Two clamps hang a drawer stack under a robot's rail. This is the fixed half of either one. Sizes in mm, behind the housing's front edge and below the rail's underside.

- Rail: two grooves 52.5 apart, the first about 15 back; mouth 8.5, depth 6.5, front flank leaning back 45 degrees, rear lip 3 thick, undercut 2.
- Wedge slide: 9.9 wide, underside 9.5 below, front end 15 back, moving 2.8 forward. An M4 screw, 5.5 below, draws it with 2.5 kN; head 7, washer 8 across. An M3 shoulder screw guides it, 45 back.
- Hanger bar, on the outer side: 12.7 square, top 4.3 below; M4 threads 34 and 58 back, 4 mm pins 24 and 69 back, all 13.2 below.
- Frame: ends 3.3 back, takes a 4 mm pin 13.2 below.
- Housing window: 23 wide, 3.5 to 81.5 back. Keep clear from 17 below.
- Weight pulls the rear groove with 155 N.
- 600 a year.

The body has to enter both grooves from below, then hook over their rear lips when the slide is drawn forward. Each row of teeth is 8 mm long, so it passes the 8.5 mm mouth. The hooks reach 1 mm back and start 3.5 mm up, which clears the 3 mm lip.

A 10 mm channel for the slide splits each row into two teeth, 6 mm wide. The 45 degree flank turns at most the screw's full 2.5 kN into pull, or 625 N a tooth. With 78 N of weight, a rear hook carries 703 N over 2 x 6 mm, which is 59 MPa in shear. 6061-T6 carries that, and mills cleanly from bar.

The screw's washer bears on a web 3.8 mm thick, which also stops the slide after 2.8 mm. At its two sides alone the web sees 2,500/(2 x 3.8 x 9.5) = 35 MPa.

The holes for bar screws and pins run right through the 22 mm width, so the same body serves left and right.

The model, in build123d:

```python
"""Clamp body. y = 0 is the housing's front edge, and y runs back; z runs up, with the rail's underside at DECK_Z."""

from build123d import *

CLEAR = {2.5: 2.9, 3: 3.4, 4: 4.5}
WINDOW_Y = (3.5, 81.5)
CLAMP_W = 22
CLAMP_Y = 4
CLAMP_Z = 211.5
DECK_Z, TOOTH_H, TOOTH_FOOT, TOOTH_L, TOOTH_PITCH, HOOK, HOOK_T = 228.5, 5.5, 15, 7, 52.5, 1, 2
CLAMP_END = TOOTH_FOOT + TOOTH_PITCH + TOOTH_L
CHANNEL_W = 10
CHANNEL_Z = 219
JAW_TRAVEL = 2.8
WEB_Y = (8.4, TOOTH_FOOT - JAW_TRAVEL)
MOUTH_W = 8
CROSS_SLOT = 3.5
GUIDE_Y = 45
BAR_SCREW_Y = (34, 58)
BAR_SCREW_Z = 215.3
PIN_D, PIN_L, PIN_Y, NOSE_OUT = 4, 12, (24, 69), 4  # two pins level each clamp on its bar, and one in its nose keeps it from rolling
UP = (0, 0, 1)
DOWN = (0, 0, -1)
FRONT = (0, -1, 0)


def at(x, y, z, way=UP, turn=0):
    """A place whose own z axis points the given way."""
    return Location(Plane((x, y, z), (0, 1, 0) if way[0] else (1, 0, 0), way)) * Rot(0, 0, turn)


def drilled(places, d, depth=None):
    with Locations(*places):
        Hole(d / 2, depth) if depth else Cylinder(d / 2, 40, mode=Mode.SUBTRACT)


def sink(shape, z, depth):
    """Cuts a flat shape down from the level z."""
    extrude(shape.moved(Pos(0, 0, z)), depth, dir=DOWN, mode=Mode.SUBTRACT)


def teeth(width, hook):
    with BuildPart() as rows:
        with BuildSketch(Plane.YZ) as side:
            with Locations((TOOTH_FOOT, DECK_Z), (TOOTH_FOOT + TOOTH_PITCH, DECK_Z)):
                lip = [(TOOTH_L, TOOTH_H - HOOK_T), (TOOTH_L + hook, TOOTH_H - HOOK_T)] if hook else []
                Polygon((0, 0), (TOOTH_L, 0), *lip, (TOOTH_L + hook, TOOTH_H), (TOOTH_H, TOOTH_H), align=None)
            fillet(side.vertices().group_by(Axis.Y)[-1].sort_by(Axis.X)[1::2], 1)
        extrude(amount=width / 2, both=True)
    return rows.part


def clamp_channel(end):
    """The room for the screw's head, the slot for its shank in the web, and the slide's channel."""
    with BuildSketch() as channel:
        for width, y, far in ((MOUTH_W, WEB_Y[0] - CROSS_SLOT / 2, -1), (CHANNEL_W, WEB_Y[1] + CROSS_SLOT / 2, end)):
            with Locations((0, y)):
                SlotOverall(width + CROSS_SLOT, CROSS_SLOT)
            with Locations((0, (y + far) / 2)):
                Rectangle(width, abs(far - y))
        Rectangle(CLEAR[4], end, align=(Align.CENTER, Align.MIN))
    return channel.sketch


with BuildPart() as body:
    with Locations((0, CLAMP_Y, CLAMP_Z)):
        Box(CLAMP_W, CLAMP_END + HOOK - CLAMP_Y, DECK_Z - CLAMP_Z, align=(Align.CENTER, Align.MIN, Align.MIN))
    with Locations((0, CLAMP_END, DECK_Z)):
        Box(CLAMP_W, HOOK, TOOTH_H - HOOK_T, align=(Align.CENTER, Align.MIN, Align.MAX), mode=Mode.SUBTRACT)
    chamfer(body.edges().filter_by(Axis.X).group_by(Axis.Y)[0].sort_by(Axis.Z)[-1], 0.5)
    add(teeth(CLAMP_W, HOOK))
    sink(clamp_channel(WINDOW_Y[1]), DECK_Z + TOOTH_H, DECK_Z + TOOTH_H - CHANNEL_Z)
    drilled([(0, GUIDE_Y, CHANNEL_Z)], 3)
    drilled([at(0, y, BAR_SCREW_Z, (1, 0, 0)) for y in BAR_SCREW_Y], CLEAR[4])
    drilled([at(0, y, BAR_SCREW_Z, (1, 0, 0)) for y in PIN_Y], PIN_D - 0.02)
    drilled([at(0, CLAMP_Y, BAR_SCREW_Z, FRONT)], PIN_D - 0.02, PIN_L - NOSE_OUT + 1)

result = body.part
```
